- Seat for a rubber buffer at the end of a crane trolley's side plate.
- Datum: the side plate's end edge, and the middle of its 15 mm thickness.
- Buffer: 50 mm diameter, 38 mm long, with an M10 stud 10 mm long. Its axis lies on the datum, square to the edge.
- The side plate is weldable structural steel; its edge is flat over the pad's height.
- Load: up to 6 kN through the buffer when the trolley runs into its stop.
- The buffer must be replaceable on the crane.
- Salty, damp air.
- Quantity: 80 a year.

A 15 mm edge can't support a 50 mm buffer, so the pad spreads it. A 70 mm square gives the buffer 10 mm of margin all round, and leaves 27.5 mm on each side of the plate for fillet welds. The corners are rounded to 8 mm.

The stud decides the thickness. The threaded hole sits right over the plate's edge, so the stud must end inside the pad. At 12 mm, a 10 mm stud stops 2 mm short and the buffer screws down fully.

Strength follows easily: over a third of the 6 kN goes straight into the plate's edge, and the rest bends the overhang to only about 10 MPa. The pad is laser-cut from S355, drilled and tapped M10, then welded on. A worn buffer just unscrews.

CAD program (build123d, mm):

```python
"""Buffer pad."""

from build123d import *

TROLLEY_BUFFER = (50, 38, 10)
BUFFER_PAD = 70
BUFFER_PAD_T = 12
w = BUFFER_PAD
h = BUFFER_PAD
t = BUFFER_PAD_T
r = 8
holes = [(0, 0, TROLLEY_BUFFER[2])]

with BuildPart() as part:
    with BuildSketch():
        RectangleRounded(w, h, r) if r else Rectangle(w, h)
        for x, y, d in holes:
            with Locations((x, y)):
                Circle(d / 2, mode=Mode.SUBTRACT)
    extrude(amount=t)

result = part.part
```
